The rope drum's outer bearing sits in an upright plate on the trolley's deck, and that plate needs a prop on its outer side. The plate is 25 mm thick, 300 mm wide at the deck and about 250 mm wide at 180 mm up. The drum's axis is 300 mm above the deck. A round bearing flange, 205 mm across, is bolted to the same outer side on that axis. The deck ends 135 mm from the plate's face.

The bearing carries up to 35 kN downward. Its outer ring slides in the housing as the drum grows and shrinks, and friction then pushes the plate about 5 kN either way along the drum. Everything here is welded and painted. Forty a year.

The downward load runs straight down the upright plate; the 5 kN along the drum is what bends it. Alone, the plate would see 5 kN × 300 mm at the deck, 48 MPa, and its bearing would lean. A triangular rib behind it, under the drum's axis, shortens the free height to 120 mm. The stress above the rib is then 5 × 120 / 26.4 = 23 MPa.

It is laser-cut from 15 mm S355 and welded to the plate and the deck. At 180 mm high it stays 17 mm under the bearing flange, so the housing can be unbolted. The foot is 120 mm long, which leaves 15 mm of deck for the weld round its end. Both tips are cut blunt at 15 mm, because a sharp point would burn away in welding.

CAD program (OpenSCAD, mm):

```openscad
// Pedestal rib, drawn lying flat: X runs out along the deck from the upright plate's face, Y is the height over the deck, and Z = 0 is the middle of its thickness.

$fn = 96;

EDGE_BREAK = 0.3;  // round the outline on both faces, the welded edges too
GUSSET_NOSE = 15;
FORK_END_T = 15;
DECK_Z = 8900;
WINCH_Z = 9200;
PEDESTAL_R = 110;

w = 120;
h = WINCH_Z - DECK_Z - PEDESTAL_R - 10;
t = FORK_END_T;
lean = 0;

module outline() {
    polygon([[0, 0], [w, 0], [w, GUSSET_NOSE], [lean + GUSSET_NOSE, h], [lean, h]]);
}

module gusset() {
    hull() {
        linear_extrude(height = t - 2 * EDGE_BREAK, center = true)
            outline();
        linear_extrude(height = t, center = true)
            offset(delta = -EDGE_BREAK)
                outline();
    }
}

gusset();
```
